The piston links a ball nut to a hollow push rod inside a 70 mm barrel. It carries 3,000 N both ways and 2.65 N m of twist. Zero is its front face.

- Rubber stops meet its two end faces, 74 apart.
- Rod, at the front: 40 mm outside, then an M38 × 1.5 stud, end face 35.6 over 32 at 20.
- Ball nut, from behind: 36 mm body reaching 32 ahead of its flange; flange 58 across, 10 thick, face at 56; six M6 on a 47 mm circle, one at each side and four on the diagonals. Its lube hole is on top, at 42, under an M6 flush nipple.
- Four plastic keys on the diagonals: 30 × 10 with round ends, 6.5 high, tops at 37 mm radius.
- Split guide ring, 9.7 × 1.5, as far back as possible; it takes 380 N sideways.

The screw, 20 mm across, passes through. Yearly need: 800.

Most faces are round, so the piston is turned from 6061-T6 bar, with key pockets milled and screw holes tapped afterwards. It is 69 mm across, which leaves the guide ring and keys to do the touching.

Thrust goes through faces, not threads. The nut's flange pushes on the step at 56 mm, and the rod's end bears on a 3 mm web at 20 mm. That contact is 191 mm², so 3,000 N gives 16 MPa. Of the thrust, only a pull loads the M38 thread and the six M6 screws.

A skirt with a 59 mm bore surrounds the nut's flange. The ring's groove is cut there, 10 wide, 5 mm from the rear end, with 4 mm of wall under it. Groove and nut seat are turned in one chucking, so they run true.

The key pockets have their floor at 30.5 mm radius, 4 mm outside the M6 threads. The nipple's port is drilled through at 42 mm to meet the lube hole.

CAD program (FreeCAD, mm):

```python
"""Piston. Joins the ball nut to the rod and carries the keys and the wear band. Its nipple feeds the nut's lube hole"""

import math
import FreeCAD as App
import Part
from FreeCAD import Vector

STROKE = 250
OVERTRAVEL = 3
LEAD_IN = 0.5  # chamfer at pilots and seats
FRONT_L = 36
PORT_D, PORT_DEPTH, PORT_THREAD = 11, 3.5, 6
BARREL_BORE, PILOT_L = 70, 5  # H8; the wear band bears in this bore
KEY_COUNT = 4
KEY_START = 45
X_GREASE = 341
ROD_D = 40
RELIEF_L = 3
RELIEF_OVER = 0.5
PISTON_D, PISTON_L, PISTON_THREAD, PISTON_PILOT = 69, 74, 38, 3
ROD_ENGAGED, WEB_D, WEB_L, SKIRT_BORE, SKIRT_L = 20, 30, 3, 59, 18
BAND_T = 1.5
BAND_PLAY = 0.06
GROOVE_W = 10
GROOVE_LAND = 5
BAND_D = BARREL_BORE - BAND_PLAY
GROOVE_D = BAND_D - 2 * BAND_T  # 67 f8
GROOVE_Z = PISTON_L - GROOVE_LAND - GROOVE_W  # on the skirt; at full stroke 95 behind the middle of the bush that guides the rod at the barrel's front end
KEY_W = 10
KEY_L = 30
KEY_H = 6.5
KEY_Z = 37
KEY_FLOOR = 30.5
BUFFER_L = 5
NUT_D = 36
NUT_PCD = 47
NUT_ANGLES = (-45, 0, 45, 135, 180, 225)
X_FRONT_BUFFER = FRONT_L + PILOT_L
X_PISTON = X_FRONT_BUFFER + BUFFER_L + OVERTRAVEL + STROKE
GREASE_Z = X_GREASE - X_PISTON  # the piston's nipple lies under the barrel's hole at home
PITCH = {2.5: 0.45, 3: 0.5, 4: 0.7, 5: 0.8, 6: 1, 8: 1.25, 10: 1.5}
TAP_DRILL = {2.5: 2.05, 3: 2.5, 4: 3.3, 5: 4.2, 6: 5, 8: 6.8, 10: 8.5}
DRILL_POINT = 140
NUT_TAP_L = 17
PORT_TAP_L = 8


def polar(pcd, angles):
    return [(pcd / 2 * math.cos(math.radians(a)), pcd / 2 * math.sin(math.radians(a))) for a in angles]


NUT_BOLT_AT = polar(NUT_PCD, NUT_ANGLES)
KEY_ANGLES = [KEY_START + k * 360 / KEY_COUNT for k in range(KEY_COUNT)]


def turned(points):
    """A turned shape, from (diameter, z) points."""
    corners = [Vector(d / 2, 0, z) for d, z in points]
    section = Part.Face(Part.makePolygon(corners + corners[:1]))
    return section.revolve(Vector(0, 0, 0), Vector(0, 0, 1), 360)


def facing(z, at, way):
    """Mouths of holes in an end face; way is -1 on a front face and 1 on a back face."""
    return [(Vector(x, y, z), Vector(0, 0, way)) for x, y in at]


def sideways(y, at):
    """Mouths of holes in the top (y > 0) or the underside, at (x, z)."""
    return [(Vector(x, y, z), Vector(0, math.copysign(1, y), 0)) for x, z in at]


def drilled(mouths, d, depth, point=True):
    holes = []
    for mouth, out in mouths:
        hole = Part.makeCylinder(d / 2, depth, mouth, -out)
        if point:
            tip = d / 2 / math.tan(math.radians(DRILL_POINT / 2))
            hole = hole.fuse(Part.makeCone(d / 2, 0, tip, mouth - out * depth, -out))
        holes.append(hole)
    return holes


def tap_drill_depth(size, depth):
    return depth + math.ceil(2 * PITCH[size])


def tapped(mouths, size, depth):
    return drilled(mouths, size, depth, point=False) + drilled(mouths, TAP_DRILL[size], tap_drill_depth(size, depth))


def grease_port(top, z):
    """A sunk seat for a flush nipple, drilled through to the bore."""
    mouth = sideways(top, [(0, z)])
    return (
        drilled(mouth, PORT_D, PORT_DEPTH, point=False)
        + drilled(mouth, PORT_THREAD, PORT_DEPTH + PORT_TAP_L, point=False)
        + drilled(mouth, TAP_DRILL[PORT_THREAD], top, point=False)
    )


def key_seat(angle):
    r = KEY_W / 2
    z0 = KEY_Z - KEY_L / 2 + r
    z1 = KEY_Z + KEY_L / 2 - r
    a = Vector(KEY_FLOOR, -r, z0)
    b = Vector(KEY_FLOOR, -r, z1)
    c = Vector(KEY_FLOOR, r, z1)
    d = Vector(KEY_FLOOR, r, z0)
    slot = Part.Wire([
        Part.LineSegment(a, b).toShape(),
        Part.Arc(b, Vector(KEY_FLOOR, 0, z1 + r), c).toShape(),
        Part.LineSegment(c, d).toShape(),
        Part.Arc(d, Vector(KEY_FLOOR, 0, z0 - r), a).toShape(),
    ])
    seat = Part.Face(slot).extrude(Vector(KEY_H, 0, 0))
    return seat.rotated(Vector(0, 0, 0), Vector(0, 0, 1), angle)


nut_face = PISTON_L - SKIRT_L
piston = turned([
    # outside, with the groove of the wear band
    (PISTON_D - 2 * LEAD_IN, 0),
    (PISTON_D, LEAD_IN),
    (PISTON_D, GROOVE_Z),
    (GROOVE_D, GROOVE_Z),
    (GROOVE_D, GROOVE_Z + GROOVE_W),
    (PISTON_D, GROOVE_Z + GROOVE_W),
    (PISTON_D, PISTON_L - LEAD_IN),
    (PISTON_D - 2 * LEAD_IN, PISTON_L),
    # skirt and nut seat
    (SKIRT_BORE + 2 * LEAD_IN, PISTON_L),
    (SKIRT_BORE, PISTON_L - LEAD_IN),
    (SKIRT_BORE, nut_face),
    (NUT_D + 2 * LEAD_IN, nut_face),
    (NUT_D, nut_face - LEAD_IN),
    (NUT_D, ROD_ENGAGED + WEB_L),
    # web
    (WEB_D, ROD_ENGAGED + WEB_L),
    (WEB_D, ROD_ENGAGED),
    # relief, thread and pilot of the rod
    (PISTON_THREAD + RELIEF_OVER, ROD_ENGAGED),
    (PISTON_THREAD + RELIEF_OVER, ROD_ENGAGED - RELIEF_L),
    (PISTON_THREAD, ROD_ENGAGED - RELIEF_L),
    (PISTON_THREAD, PISTON_PILOT),
    (ROD_D, PISTON_PILOT),
    (ROD_D, LEAD_IN),
    (ROD_D + 2 * LEAD_IN, 0),
])
piston = piston.cut(tapped(facing(nut_face, NUT_BOLT_AT, 1), 6, NUT_TAP_L))
piston = piston.cut([key_seat(angle) for angle in KEY_ANGLES])
piston = piston.cut(grease_port(PISTON_D / 2, GREASE_Z))

result = piston.removeSplitter()
Part.show(result)
```
